- A sliding plate that locks an air chuck onto a tyre valve.
- Datum: the valve's axis, x outward along the slide, mm.
- Tyre valve: 7.7 over a thread of 32 per inch (0.79 pitch, about 0.49 deep), in a 7.85 bore.
- Slot in the chuck: 0.9 wide, open outward, floor at x 0.8, where the plate rests when no valve is in. It leans 10° from square to the valve's axis, its inner end nearer the chuck's mouth.
- Lever: a tongue 3.6 wide and 1.2 thick with its dimple passes through the plate at x 11.85 and moves it. The plate also runs between two cheeks 10.8 apart.
- A spring presses it inward with 13 N. Pulled out 1.4, it must clear the thread.
- Air pulls the valve along its axis with 47 N, 61 at proof.
- Wet, gritty use, thousands of connections. 200,000 a year.

The edge must fit between threads 0.79 mm apart and outlast them. C45 sheet, 0.8 mm thick, is blanked, hardened, ground at the edge and nickel plated.

A 45° bevel thins the edge to 0.15 mm, so it sinks about 0.4 mm into the thread. The edge is a hollow arc of 5 mm radius, flatter than the valve, so its middle bites first, over a chord of some 6 mm. That contact is roughly 1.5 mm², or 30 MPa under 47 N. With no valve in, the arc's middle rests at x 3, inside the thread, so the spring always has some travel left to press with.

The bevel must face the chuck's mouth, so that the edge's flat side takes the valve's pull. The thread's flank lies 30° from square and the slot's lean takes off 10°, so 47 N pushes the plate outward with some 19 N without friction, more than the spring's 13 N. Friction at flank and slot makes up the rest: at a coefficient of 0.1 the push falls to 8 N, or 10 N at proof. Below about 0.08 the plate would slip at proof, so pull an oiled valve at 61 N to prove the hold. The plate also goes in the other way up; the thread would then bear on the bevel and push the plate out with some 40 N, so check the bevel's side at assembly.

The plate is 10.5 mm wide, which leaves 0.15 mm to each cheek. The window is 1.6 x 3.9 mm: the tongue can tilt in it as the lever swings. The web outside the window is 1.35 mm, wider than the sheet is thick, so it pierces cleanly.

CAD program (FreeCAD, mm):

```python
"""Latch."""

import FreeCAD as App
import Part
from FreeCAD import Vector

SLOT_FLOOR = 0.8
EAR_GAP, EAR_T = 8.2, 1.1  # gap and thickness of the chuck's two ears, which stand between the lever's cheeks
CLIP_T = 1
CLIP_PLAY = 0.2
CLIP_W = EAR_GAP + 2 * (EAR_T + CLIP_PLAY + CLIP_T)
TONGUE_W = 3.6
LATCH_T, LATCH_END, LATCH_END_W, LATCH_TIP, LATCH_R, LATCH_BEVEL = 0.8, 14, 7.5, 3, 5, 0.65  # the edge is flatter than the valve's thread, so that its middle bites
LATCH_W = CLIP_W - 2 * CLIP_T - 0.3
WINDOW_X = 11.85
WINDOW_W = 1.6
WINDOW_L = TONGUE_W + 0.3
LATCH_OUTLINE = [(SLOT_FLOOR, LATCH_W / 2, 0.4), (10.5, LATCH_W / 2, 2), (LATCH_END, LATCH_END_W / 2, 1)]


def mirrored(half):
    """A whole outline from the corners on its +y side."""
    return [*half, *[(x, -y, *r) for x, y, *r in half[::-1]]]


points = [Vector(c[0], c[1], 0) for c in mirrored(LATCH_OUTLINE)]
latch = Part.Face(Part.makePolygon(points + points[:1])).extrude(Vector(0, 0, LATCH_T))
for x, _, radius in LATCH_OUTLINE:
    corners = [e for e in latch.Edges if e.BoundBox.ZLength > LATCH_T / 2 and abs(e.CenterOfMass.x - x) < 1e-3]
    latch = latch.makeFillet(radius, corners)

window = Part.makeBox(WINDOW_W, WINDOW_L, LATCH_T + 2, Vector(WINDOW_X - WINDOW_W / 2, -WINDOW_L / 2, -1))
latch = latch.cut(window)

# the edge that enters the valve's thread
edge_x = LATCH_TIP - LATCH_R
latch = latch.cut(Part.makeCylinder(LATCH_R, LATCH_T + 2, Vector(edge_x, 0, -1)))
latch = latch.cut(Part.makeCone(LATCH_R, LATCH_R + LATCH_BEVEL, LATCH_BEVEL, Vector(edge_x, 0, LATCH_T - LATCH_BEVEL)))

result = latch
Part.show(result)
```
